The mower's headlight shines through an opening in its front bezel, and we need the clear piece that closes it. It must keep out hose water and survive twigs and small stones.

Measured from the bezel's outer face, the bezel is 2.6 mm thick. The opening is 84 x 10 mm with corner radii of 4 mm. A decorative frame sits on the face round it, 3 mm high, with a clear inside of 89 x 15 mm. The lamp's front is 7 mm behind the face, and the lamp is a sealed module that forms its own beam. The piece goes in from the front, and nothing can hold it from behind. It sees full sun, at 0 to 40 °C. Quantity: 20,000 a year.

The lamp shapes its own beam, so this is a plain window with flat faces and no optics. Polycarbonate takes the stones, but the plain grade yellows and turns brittle in full sun, so it must be a clear UV-stabilised grade. A polished mould makes it clear without later work.

It goes in from the front, so it is stepped. The outer plate is 88 x 14 mm and 2 mm thick, and overlaps the opening by 2 mm all round. That rim is the bonding face and the seal. Behind it a tongue of 83.6 x 9.6 mm reaches 1.5 mm into the opening. With 0.2 mm of play on each side it centres the lens while the adhesive sets, and it stays 5.5 mm clear of the lamp.

The plate leaves 0.5 mm to the frame. It is also 1 mm lower than the frame, so a branch dragged across the nose meets the frame first.

CAD program (build123d, mm):

```python
"""Headlight lens: x forward, z up. The bezel's outer face is at x = 402, and the middle of its opening at y = 0, z = 245."""

import math
from build123d import *

FACE_X = 402
LAMP_Z = 245
LAMP_WINDOW = (84, 10)


def tan(degrees):
    return math.tan(math.radians(degrees))


def outline(points, radius=0, grow=0, z=0):
    """A polygon at height z with round corners, grown all round by grow."""
    p = [Vector(x, y, z) for x, y in points]
    hand = math.copysign(1, sum(a.cross(b).Z for a, b in zip(p, p[1:] + p[:1])))
    corners = []
    for a, b, c in zip(p[-1:] + p[:-1], p, p[1:] + p[:1]):
        u, v = (b - a).normalized(), (c - b).normalized()
        turn = math.atan2(u.cross(v).Z, u.dot(v))
        b += (u + v).cross(Vector(0, 0, hand)) * (grow / (1 + u.dot(v)))
        r = max(radius + grow * math.copysign(1, turn * hand), 0.3) if radius else 0
        cut = r * abs(math.tan(turn / 2))
        corners.append((b - u * cut, b + (v - u).normalized() * (r / math.cos(turn / 2) - r), b + v * cut))
    arcs = [[Edge.make_three_point_arc(*c)] if radius else [] for c in corners]
    return Wire([e for arc, c, d in zip(arcs, corners, corners[1:] + corners[:1]) for e in (*arc, Edge.make_line(c[2], d[0]))])


def prism(points, z0, z1, radius=0, grow=0, draft=0):
    """An outline drawn from z0 to z1; it narrows toward z1 by the draft, or widens if that is negative."""
    if not draft:
        return Solid.extrude(Face(outline(points, radius, grow, z0)), (0, 0, z1 - z0))
    return Solid.make_loft([outline(points, radius, grow, z0), outline(points, radius, grow - abs(z1 - z0) * tan(draft), z1)], ruled=True)


END_VIEW = Plane.YZ


def end_view(half):
    return [*half, *((-y, z) for y, z in reversed(half))]


def window(size, z, grow, x0, x1):
    return END_VIEW * prism(end_view([(size[0] / 2, z - size[1] / 2), (size[0] / 2, z + size[1] / 2)]), x0, x1, 4, grow)


with BuildPart() as lens:
    add([window(LAMP_WINDOW, LAMP_Z, 2, FACE_X, FACE_X + 2), window(LAMP_WINDOW, LAMP_Z, -0.2, FACE_X - 1.5, FACE_X)])

result = lens.part
```
